Design the level stiffener for the foot of a hollow welded column; there are two columns in a machine, so 40 a year.

Take the column's inner face and its centre plane as datums. The two upright walls have their facing surfaces at 25 and 331 mm from the inner face. The front and rear skins have theirs at 585 mm to each side of the centre plane. All four meet in welded corners. Just above your plate, each skin bends inward by 45 degrees, and at peak load it pushes or pulls there with 20 kN, which you must carry to the two walls.

Cables drop through the foot between 110 and 314 mm from the inner face, up to 350 mm each side of the centre plane. It is dry inside.

The plate has to fill a space of 306 × 1,170 mm, hold the skins where they bend, and let the cables past. I cut it by laser from 10 mm S235 and weld it in.

The opening is 258 × 800 mm, with 30 mm corners. It runs from 60 to 318 mm from the inner face, which clears the cables on both sides. That leaves a strip 185 mm deep at each end, where the load arrives. As a beam between the walls, a strip bends with 20 × 0.306 / 8 = 0.77 kN m. Its modulus is 10 × 185² / 6 = 57,000 mm³, so the stress is about 13 MPa.

The long edges need only tie the ends together, and are 35 and 13 mm wide. Each outer corner is cut back 20 mm to clear the column's own seams.

The part in build123d (millimetres):

```python
"""Foot diaphragm."""

from build123d import *

COLUMN_T = 355
FOOT = 595
SKIN_T = 10
WALL_T, OUTER_T, OUTER_SET = 25, 12, 12  # the outer wall is set in, so that its cover lies flush
INSIDE = (WALL_T, COLUMN_T - OUTER_SET - OUTER_T)
RIB_T = 10
SNIPE = 20
WINDOW_R = 30
half = FOOT
opening = ((60, 318), (-400, 400))

with BuildPart() as part:
    with BuildSketch() as sketch:
        with Locations((sum(INSIDE) / 2, 0)):
            Rectangle(INSIDE[1] - INSIDE[0], 2 * (half - SKIN_T))
        chamfer(sketch.vertices(), SNIPE)
        (x0, x1), (y0, y1) = opening
        with Locations(((x0 + x1) / 2, (y0 + y1) / 2)):
            RectangleRounded(x1 - x0, y1 - y0, WINDOW_R, mode=Mode.SUBTRACT)
    extrude(amount=RIB_T)

result = part.part
```
